- 40,000 a year: two identical housings per desktop robot, one behind each turning side control. The left one is mounted turned 180° about the control's axis.
- Datum: z along the control's axis, z 0 on the circuit board's outer face; mm.
- Board: 21.2 × 28 × 1.6, below z 0; screw holes at (8, 11.6) and (−8, −11.6). It carries a switch or encoder, up to 12 square and 6.5 high.
- Metal hub: knurled spigot Ø16 × 4, shoulder at z 12.5. It centres the control.
- Chassis: flat plate at x −11, with screw holes at y ±11.8, z 6.7 and Ø2.1 locating holes at y ±11.8, z 2.3. A ledge 14.2 from the axis meets the plate in an R0.8 corner.
- A plug, 6 × 2.7, leaves at whichever end is uppermost. Its socket on the board, up to 7 × 2.9, reaches 13.2 from the axis, and so into the end wall.
- Loads: 0.02 N m of turning; about 25 N along the axis when the cap is pulled off.

The axis must stay parallel to the chassis plate after the screws are tightened, so the side that seats there has no draft. Two 2 mm pegs locate it, and a slide in the mould forms that face with its pegs and screw holes.

The rest is an open ABS box, injection moulded, 22 × 28 mm and 10.1 mm high with 1.6 mm walls. A Ø20 neck adds 2.4 mm. It leaves 2 mm of plastic round the hub's Ø16 spigot, and a chamfered mouth leads the knurl in.

Corner posts take the board's two screws, placed diagonally, and the two chassis screws from the side. Because the same piece is turned over for the left, both ends have a 9 × 3.6 mm notch for the plug and its socket. Both edges of the seat also have a 0.8 mm chamfer, which clears the chassis' rounded corner whichever end is down.

The part in CadQuery (millimetres):

```python
"""Knob block. The dark housing behind each cap. Its board lies under z = 0, the chassis on its -x side."""

import math
import cadquery as cq

THIN = 1.6
FINE_DRAFT = 0.6
SHUT_DRAFT = 3  # where the mould's halves shut on each other
INSIDE_R = THIN / 2
PILOT_D = 1.6
PILOT_DEEP = 4.6
CLEAR_D = 2.2
BLOCK, BLOCK_H, NECK_D, NECK_H = (22, 28, 2), 10.1, 20, 2.4
BLOCK_POST, BLOCK_NOTCH, BLOCK_SIDE_SCREW = (5.2, 4.4), (9, 3.6), (11.8, 6.7)
BLOCK_SCREWS, BLOCK_PEG = [(8, 11.6), (-8, -11.6)], (2, 1.5, 2.3)  # peg: diameter, length, height above the board
HUB_SPIGOT = (16, 4)
HUB_CHAMFER = 0.4
DOWN = cq.Vector(0, 0, -1)
SIDES = (-1, 1)


def slope(angle):
    return math.tan(math.radians(angle))


def grown(outline, by):
    """A rounded rectangle's width, height and radius, offset outward."""
    w, h, r = outline
    return w + 2 * by, h + 2 * by, max(r + by, 0.5)


def rounded(outline):
    w, h, r = outline
    return cq.Sketch().rect(w, h).vertices().fillet(r).reset()


def pilots(body, mouths, way, deep=PILOT_DEEP):
    """Cored holes for thread-forming screws, drafted, with a lead-in."""
    taper = deep / 2 * slope(FINE_DRAFT)
    for mouth in mouths:
        at = cq.Vector(*mouth)
        body = body.cut(cq.Solid.makeCone(PILOT_D / 2 + taper, PILOT_D / 2 - taper, deep, at, -way))
        body = body.cut(cq.Solid.makeCone(CLEAR_D / 2, PILOT_D / 2, 0.3, at, -way))
    return body


w, h, r = BLOCK
(side_y, side_z), (peg_d, peg_l, peg_z) = BLOCK_SIDE_SCREW, BLOCK_PEG
seat = cq.Workplane("YZ", origin=(-w / 2, 0, 0))

block = (
    cq.Workplane("XY", origin=(-r, 0, 0))
    .placeSketch(rounded((w + 2 * r, h, r)))
    .extrude(BLOCK_H, taper=FINE_DRAFT)
    .cut(seat.rect(2 * h, 4 * BLOCK_H).extrude(-3 * r))  # the seat on the chassis is square, without draft
    .faces("<X")
    .edges("not |Y")
    .chamfer(INSIDE_R)  # clears the round of the chassis' step
)

pegs = seat.pushPoints([(s * side_y, peg_z) for s in SIDES]).circle(peg_d / 2).extrude(-peg_l)
block = block.union(pegs).faces("<X").edges().chamfer(0.3)

room = (
    rounded(grown(BLOCK, -THIN))
    .push([(sx * w / 2, sy * h / 2) for sx, sy in ((1, 1), (-1, 1), (-1, -1))])
    .face(rounded((2 * BLOCK_POST[0], 2 * BLOCK_POST[1], 1)), mode="s")
    .reset()
)
block = block.cut(cq.Workplane("XY").placeSketch(room).extrude(BLOCK_H - THIN, taper=FINE_DRAFT))

neck = cq.Workplane("XY", origin=(0, 0, BLOCK_H)).circle(NECK_D / 2).extrude(NECK_H)
spigot = cq.Workplane("XY", origin=(0, 0, BLOCK_H + NECK_H)).circle(HUB_SPIGOT[0] / 2).extrude(-HUB_SPIGOT[1])
block = (
    block.union(neck)
    .cut(spigot)
    .faces(">Z")
    .edges(cq.selectors.RadiusNthSelector(0))
    .chamfer(HUB_CHAMFER)
)

# way out for the plug, whichever end is up
notches = (
    cq.Workplane("XY")
    .pushPoints([(0, s * h / 2) for s in SIDES])
    .rect(BLOCK_NOTCH[0], 4 * THIN)
    .extrude(BLOCK_NOTCH[1], taper=SHUT_DRAFT)
)
block = block.cut(notches)

(x, y), other = BLOCK_SCREWS
block = pilots(block, [(x, y, 0)], DOWN, BLOCK_H - THIN)
block = pilots(block, [(*other, 0), (-x, y, 0)], DOWN, PILOT_DEEP + 0.3)  # the second only cores its post
block = pilots(block, [(-w / 2, s * side_y, side_z) for s in SIDES], cq.Vector(-1, 0, 0), BLOCK_POST[0] + 0.5)

result = block
```
